- First gear of a servo's reduction, on a brushless motor that turns at 46,500 rpm and gives up to 13.2 mN m.
- Datum: the shoulder on the motor shaft. Beyond it the shaft is a knurled seat 1.3 mm long, 1.012 mm at the root of the knurl and about 1.08 mm over its ridges.
- Drives an aluminium wheel, 21 teeth, module 0.3, 20° pressure angle, profile shift -0.35. The wheel's axis is 4.35 mm away and its teeth lie 0.65 to 1.25 mm from the datum, and float by 0.1 mm either way. The reduction is 2.625:1.
- Motor and pinion go in together through a 4 mm hole.
- Greased, in a sealed gearbox.
- 1,500 needed a year.

The ratio on a 21-tooth wheel fixes 8 teeth of module 0.3. Unshifted, their root circle would be 1.65 mm and leave 0.33 mm of wall over a 1 mm bore. A shift of +0.35 raises the root to 1.86 mm and the wall to 0.43 mm, reduces undercut, and balances the wheel's shift so that the centre distance stays 4.35 mm. The tips are then 3.21 mm across and pass the 4 mm hole.

At peak the tooth force is 13.2 mN m / 1.2 mm = 11 N, which is light enough for brass. C360 cuts cleanly at this size, and the steel knurl can bite into it, so a plain 1.0 mm bore pressed on the shaft carries the torque. The pinion is turned, bored and hobbed. Its 1.3 mm width fills the seat and covers the wheel, but for 0.05 mm at the outer end of its float. A 0.1 mm chamfer leads the bore on.

The part in OpenSCAD (millimetres):

```openscad
// Motor pinion.

$fn = 96;

EDGE_BREAK = 0.1;
MOTOR_TIP_D = 1;
GEAR_MODULE = 0.3;
TEETH = 8;
SHIFT = 0.35;
PRESSURE_ANGLE = 20;
BACKLASH = 0.01;
MOTOR_PINION_W = 1.3;

ARC_STEPS = 12;
eps = 0.01;

tip_d = GEAR_MODULE * (TEETH + 2 + 2 * SHIFT);
root_d = GEAR_MODULE * (TEETH - 2.5 + 2 * SHIFT);
base_d = GEAR_MODULE * TEETH * cos(PRESSURE_ANGLE);

function polar(distance, angle) = distance * [cos(angle), sin(angle)];

function involute(angle) = tan(angle) * 180 / PI - angle;

// Half angle of a tooth at its base circle, and at radius r
at_base = (90 + (2 * SHIFT * tan(PRESSURE_ANGLE) - BACKLASH / GEAR_MODULE) * 180 / PI) / TEETH
    + involute(PRESSURE_ANGLE);
function half(r) = at_base - involute(acos(min(base_d / 2 / r, 1)));

// Centre of the circle through three points
function arc_centre(a, b, c) =
    let (d = 2 * (a.x * (b.y - c.y) + b.x * (c.y - a.y) + c.x * (a.y - b.y)))
    [
        (a * a * (b.y - c.y) + b * b * (c.y - a.y) + c * c * (a.y - b.y)) / d,
        (a * a * (c.x - b.x) + b * b * (a.x - c.x) + c * c * (b.x - a.x)) / d
    ];

// Points of the arc from a through b to c
function three_point_arc(a, b, c) =
    let (
        o = arc_centre(a, b, c),
        u = a - o,
        v = c - o,
        start = atan2(u.y, u.x),
        sweep = atan2(cross(u, v), u * v)
    )
    [for (i = [0:ARC_STEPS]) o + polar(norm(u), start + sweep * i / ARC_STEPS)];

// The outline of a spur gear with a tooth on +X
module toothed() {
    pitch = 360 / TEETH;
    root = root_d / 2;
    foot = base_d / 2;
    tip = tip_d / 2;
    middle = (foot + tip) / 2;
    gap = pitch - 2 * half(root);

    polygon([
        for (k = [0:TEETH - 1])
            let (at = k * pitch)
            each concat(
                [polar(root, at - half(root))],
                three_point_arc(
                    polar(foot, at - half(foot)),
                    polar(middle, at - half(middle)),
                    polar(tip, at - half(tip))
                ),
                [polar(tip, at)],
                three_point_arc(
                    polar(tip, at + half(tip)),
                    polar(middle, at + half(middle)),
                    polar(foot, at + half(foot))
                ),
                [for (i = [0:ARC_STEPS - 1])
                    polar(root, at + half(root) + gap * i / ARC_STEPS)]
            )
    ]);
}

module pinion() {
    difference() {
        linear_extrude(MOTOR_PINION_W) toothed();

        translate([0, 0, -eps])
            cylinder(d = MOTOR_TIP_D, h = MOTOR_PINION_W + 2 * eps);

        // Chamfer at the mouth of the bore
        translate([0, 0, -eps])
            cylinder(
                r1 = MOTOR_TIP_D / 2 + EDGE_BREAK + eps,
                r2 = MOTOR_TIP_D / 2 - eps,
                h = EDGE_BREAK + 2 * eps
            );
    }
}

pinion();
```
